On the floor plate of a drone's hub, a small piece must hold the head of a landing leg upright and stop it from sliding outward. The leg hooks round the plate itself and passes the landing's 100 N straight into it, so your piece sees only what is left: knocks and handling.

Datum: middle of the piece's footprint on the plate, x along the leg, y toward it, z up. The plate is 2 mm thick, with a 6 mm hole at the datum and 3.4 mm holes at x = ±13. The leg is 4 mm thick, and its near face lies at y = 4. It has countersunk M3 holes at x = ±13, z = 11. On the far side a hub panel leaves room to y = -4.5. Fit four to each craft, 80 a year. Dry, up to 40 °C.

With so little load, this is a plain block of 34 x 8 x 16 mm that brings four threads to the right places. PETG would strip if it were screwed directly and often, so it takes M3 inserts, melted in: two from below and two from the leg's side.

Both pairs sit at x = ±13, one above the other. The lower holes are 6.5 mm deep and the side holes begin at 9 mm, which leaves 2.5 mm between them. The 8 mm width leaves 2 mm beside each lower insert and 1.5 mm behind the side ones, and stays inside the hub panel's limit.

A peg 1 mm high drops into the plate's 6 mm hole and centres the block before the screws go in. Its flank is at 45°.

It is printed solid, with the leg's face upward, so that this face's insert holes are upright.

The model, in build123d:

```python
"""Leg block. Stands on the floor plate; a leg's head is screwed to its +y side."""

from build123d import *

M3 = 3
M2 = 2
INSERT_R = {M3: 2, M2: 1.5}  # heat-set inserts and their holes
INSERT_DEPTH = 6.5
LEAD_IN = 0.4
PLAY = 0.3  # between the peg and the plate's hole, on the diameter
PEG_HOLE = 6
PEG_D = PEG_HOLE - PLAY
PEG_H = 1  # half the plate's thickness
LEG_BLOCK = (34, 8, 16)  # beside the leg's head
BLOCK_PITCH, BLOCK_SIDE_Z = 26, 11
UP = (Align.CENTER, Align.CENTER, Align.MIN)

width = LEG_BLOCK[1]
with BuildPart() as block:
    Box(*LEG_BLOCK, align=UP)
    with Locations(Plane((0, 0, 0), x_dir=(1, 0, 0), z_dir=(0, 0, -1))):
        Cone(PEG_D / 2, PEG_D / 2 - PEG_H, PEG_H, align=UP)  # centres the block on the plate
        with GridLocations(BLOCK_PITCH, 0, 2, 1):
            CounterSinkHole(INSERT_R[M3], INSERT_R[M3] + LEAD_IN, INSERT_DEPTH, 90)
    with Locations(Plane((0, width / 2, BLOCK_SIDE_Z), x_dir=(1, 0, 0), z_dir=(0, 1, 0))), GridLocations(BLOCK_PITCH, 0, 2, 1):
        CounterSinkHole(INSERT_R[M3], INSERT_R[M3] + LEAD_IN, INSERT_DEPTH, 90)

result = block.part
```
